- Clamps a drone's spreader to its tank outlet. It is undone in the field by hand, in gloves, with fertiliser about.
- Datum: top face of the spreader's feed-tube flange; z up.
- Flange: 59 mm across, 4 mm thick; the tube below it is 51.9 mm.
- Tank neck: 59 mm, its end at z 1.6 when the gasket is squeezed. It has a right-hand ridge of 5 mm pitch, two turns from z 7.3, 1.5 mm high, 2 mm wide at the root and 1 mm at the crest.
- The tank's belly begins at z 19.6.
- A motor tower stands beside the tube, 36.5 mm from the axis, up to z -2.4.
- It carries the 1.2 kg spreader and the gasket's push.
- 300 a year.

At 300 a year I turn this from acetal bar. It does not corrode, and it runs freely on a plastic neck.

The bore is 59.6 mm, 0.3 mm clear of neck and flange all round. The groove has the neck's 5 mm pitch and is 2.5 mm wide for a 2 mm ridge, so some dust does not jam it. It ends in a turned relief 7 mm above the flange, where the tool can run out.

Below, a 5 mm lip closes in to 52.4 mm. It passes the tube and holds the flange on a ring 3.3 mm wide. The flange can turn on that ring until the nut is tight.

The outside is 69 mm, which leaves 2 mm to the motor tower. The top stops at 19 mm, just under the tank. For the glove there are twelve flutes, only 1 mm deep, because 2.1 mm of wall must remain over the thread's relief. The lip's outside is bevelled.

The model, in build123d:

```python
"""Union nut."""

import math
from build123d import *

OUTLET_D = 59
NECK_PITCH, NECK_RIDGE, NECK_GROOVE, NECK_PLAY, NECK_RELIEF, NECK_RELIEF_W = 5, 1.5, 2.5, 0.6, 7, 4  # the tank neck's ridge and the groove that takes it
UNION_R, UNION_TOP, UNION_FLANGE_T, UNION_FOOT, UNION_BORE = 34.5, 19, 4, -9, OUTLET_D + NECK_PLAY
FLUTE_D, FLUTE_R, FLUTE_COUNT = 10, 38.5, 12
UNION_OUTSIDE = [(29, UNION_FOOT), (UNION_R, -UNION_FLANGE_T), (UNION_R, UNION_TOP)]
FEED_D = 52
UNION_INSIDE = [(UNION_BORE / 2, UNION_TOP), (UNION_BORE / 2, -UNION_FLANGE_T), (FEED_D / 2 + 0.2, -UNION_FLANGE_T), (FEED_D / 2 + 0.2, UNION_FOOT)]
UP = (0, 0, 1)
ON_FLOOR = (Align.CENTER, Align.CENTER, Align.MIN)
CUT = Mode.SUBTRACT


def polar(r, angle):
    return r * math.cos(math.radians(angle)), r * math.sin(math.radians(angle))


def ring(r, count, start=0):
    return [polar(r, start + 360 * k / count) for k in range(count)]


def outline(*corners):
    """A face through corners (x, y), or (x, y, radius) where one is rounded."""
    runs = []
    for before, corner, after in zip(corners[-1:] + corners[:-1], corners, corners[1:] + corners[:1]):
        at = Vector(*corner[:2])
        if len(corner) == 2:
            runs.append([at])
            continue
        back, on = (Vector(*before[:2]) - at).normalized(), (Vector(*after[:2]) - at).normalized()
        half, r = math.acos(back.dot(on)) / 2, corner[2]
        runs.append([at + back * (r / math.tan(half)), at + (back + on).normalized() * (r / math.sin(half) - r), at + on * (r / math.tan(half))])
    return closed(runs)


def closed(runs):
    """Points and three-point arcs, joined by lines into a face that looks up."""
    edges = []
    for run, following in zip(runs, runs[1:] + runs[:1]):
        edges += [Edge.make_three_point_arc(*run)] if len(run) == 3 else []
        edges += [Edge.make_line(run[-1], following[0])] if (run[-1] - following[0]).length > 1e-6 else []
    face = Face(Wire(edges))
    return face if face.normal_at().Z > 0 else -face


def half_section(*corners):
    """An outline in (radius, z), to be revolved."""
    return Plane.XZ * outline(*corners)


def rod(d, start, way, length, mode=Mode.ADD):
    """A round boss or bore on the part being built."""
    with Locations(Plane(start, z_dir=way)):
        Cylinder(d / 2, length, align=ON_FLOOR, mode=mode)


FLUTES = ring(FLUTE_R, FLUTE_COUNT)


def helix(r, z, turns, section, mode):
    """Winds a section (height over r, width) right-handed up the part being built."""
    corners = [(r + h, -w / 2) for h, w in section] + [(r + h, w / 2) for h, w in section[::-1]]
    turn = Solid.sweep(half_section(*corners), Wire([Edge.make_helix(NECK_PITCH, NECK_PITCH, r)]), is_frenet=True)
    for k in range(turns):
        add(Pos(0, 0, z + k * NECK_PITCH) * Rot(0, 0, 90) * turn, mode=mode)


def neck_groove(d, seat, mouth):
    """The thread that takes a neck, with its relief toward the seat."""
    r, relief = (d + NECK_PLAY) / 2, seat + math.copysign(NECK_RELIEF, mouth - seat)
    turns = math.ceil((abs(mouth - relief) + NECK_GROOVE / 2) / NECK_PITCH)
    helix(r, relief if mouth > seat else relief - turns * NECK_PITCH, turns, [(-0.5, NECK_GROOVE), (NECK_RIDGE, NECK_GROOVE)], CUT)
    rod(2 * (r + NECK_RIDGE) + 0.2, (0, 0, relief - NECK_RELIEF_W / 2), UP, NECK_RELIEF_W, CUT)


def outlet_closure(*section):
    """A fluted ring that screws on the tank's outlet."""
    with BuildPart() as closure:
        revolve(half_section(*section))
        with Locations(*FLUTES):
            Hole(FLUTE_D / 2)
        neck_groove(OUTLET_D, 0, UNION_TOP)
    return closure.part


result = outlet_closure(*UNION_OUTSIDE, *UNION_INSIDE)
```
